The ceiling of a small bus is a 3 mm plastic sheet, glued up from below. Between two steel cross beams it needs bearers that run lengthwise, three to a bus and 120 a year. The beams are 50 mm square tube, their facing sides 1,260 mm apart and their undersides 2,370 mm above the road; the sheet lies flush against those undersides. Sheet and lamps weigh under 8 kg, but a standing rider may push up with 500 N at mid-span, and the sheet should not visibly move. The space above is free for 100 mm, apart from cables. Dry cabin, with a welded frame around it.

A rider's hand is the real load here, not the ceiling. I use 40 × 40 × 2 mm square tube in S235, sawn to 1,260 mm so that it just fits between the beams and is welded at both ends.

With 500 N in the middle the moment is 500 × 1,260 / 4 = 157 N m, which gives 45 MPa in a section modulus of 3,540 mm³. The batten bends 1.4 mm, which nobody will notice. A flat strip would also hold the sheet's weight, but would give way under the hand.

The tube's underside offers 34 mm of flat between its rounded corners for the adhesive. It needs no holes. A 2 mm wall keeps it light and can still be welded without burning through.

The model, in CadQuery:

```python
"""Ceiling batten."""

import cadquery as cq

DOORWAY = 680


def box_section(w, h, wall):
    return (
        cq.Sketch()
        .rect(w, h)
        .vertices()
        .fillet(wall + 1)
        .reset()
        .face(cq.Sketch().rect(w - 2 * wall, h - 2 * wall).vertices().fillet(1), mode="s")
    )


def tube(size, length):
    """Box tube (w, h, wall) along x about its middle."""
    return cq.Workplane("YZ").placeSketch(box_section(*size)).extrude(length / 2, both=True)


HEAVY = (50, 50, 4)
LIGHT = (40, 40, 2)
DOOR_BEARER = DOORWAY - 25


def make_ceiling_batten():
    return tube(LIGHT, 2 * DOOR_BEARER - HEAVY[0])


result = make_ceiling_batten()
```
